An air cylinder pushes a pod carriage towards a wafer tool with up to 99 N. A spring between rod and carriage limits the force on a trapped hand, and your part links the two. It must push through the spring, give way by 4 mm and then go solid, pull the carriage back without slack, and show a sensor halfway that the spring is yielding.

Take the washer under the spring as zero and measure along the axis. About 8 mm of the rod's M5 thread stands beyond it, and a thin nut behind it locks your part on the rod. The spring is 15 mm outside, 12.2 inside, and fills 0 to 26 mm at rest. The carriage's lug fills 26 to 36 mm and has a slot 8.5 mm wide, open below. The sensor is fixed to the lug and moves with it; at rest its beam crosses at 49.5 mm, in a gap 5 mm wide.

It runs without oil in a cleanroom. Quantity: 300 a year.

Everything lies on one axis, so this is a single turned piece in free-cutting 303 stainless steel.

An 11 mm body fills the spring's inside with 0.6 mm to spare on each side and keeps the coils straight. It ends at 22 mm, 4 mm before the lug: that is the give, and its shoulder then makes the link solid. An 8 mm neck passes the slot. Behind the lug, an 11 mm head, 3 mm thick, rests against it at rest and pulls it back without play.

A 3.9 mm tail ends at 47.5 mm, 2 mm before the beam, so the sensor trips at half of the give. The push goes through the shoulder; pulling back with 85 N against the spring, the neck carries only about 2 MPa. The slot sets its size, not strength. The M5 thread is 10 mm deep, enough for all of the rod's free end.

If the part were round all over, nothing would hold it while the nut behind the washer is tightened against it. So the body has two milled spanner flats, 9 mm across, from 12 to 19 mm, just past the thread's core hole, which ends at 11.6 mm. The spring goes on after the nut is tight; it slips over the 11 mm head.

The part in OpenSCAD (millimetres):

```openscad
// Dock plunger. Its head pulls the lug back; its shoulder holds the docked pod once the cushion is used up.

$fn = 96;
eps = 0.01;

PITCH = 0.8;  // M5
DOCK_CYLINDER_THREAD = 5;
PIN_SENSOR_T = 7;
SENSING_TAIL = 3.9;
LUG_T = 10;
COLLAR_D = 11;
COLLAR_NECK = 8;
CUSHION = 4;
CUSHION_SPRING_FITTED = 26;
PINCH_SENSOR_LIFT = 10;
SPANNER_FLATS = 9;
SPANNER_FLATS_Z = [12, 19];

head = CUSHION_SPRING_FITTED + LUG_T;

module disc(d, z0, z1) {
    translate([0, 0, z0])
        cylinder(d = d, h = z1 - z0);
}

// Blind thread from below; the core hole runs two pitches deeper.
module tapped(d, depth) {
    disc(d, -eps, depth);
    disc(d - PITCH, -eps, depth + 2 * PITCH);
}

difference() {
    union() {
        disc(COLLAR_D, 0, CUSHION_SPRING_FITTED - CUSHION);
        disc(COLLAR_NECK, 0, head + eps);
        disc(COLLAR_D, head, head + 3);
        disc(SENSING_TAIL, head, head + PINCH_SENSOR_LIFT + (PIN_SENSOR_T - CUSHION) / 2);
    }
    tapped(DOCK_CYLINDER_THREAD, 10);
    // Two flats hold the plunger while the rod's nut is tightened against it.
    for (turn = [0, 180])
        rotate([0, 0, turn])
            translate([SPANNER_FLATS / 2, -COLLAR_D / 2, SPANNER_FLATS_Z[0]])
                cube([COLLAR_D, COLLAR_D, SPANNER_FLATS_Z[1] - SPANNER_FLATS_Z[0]]);
}
```
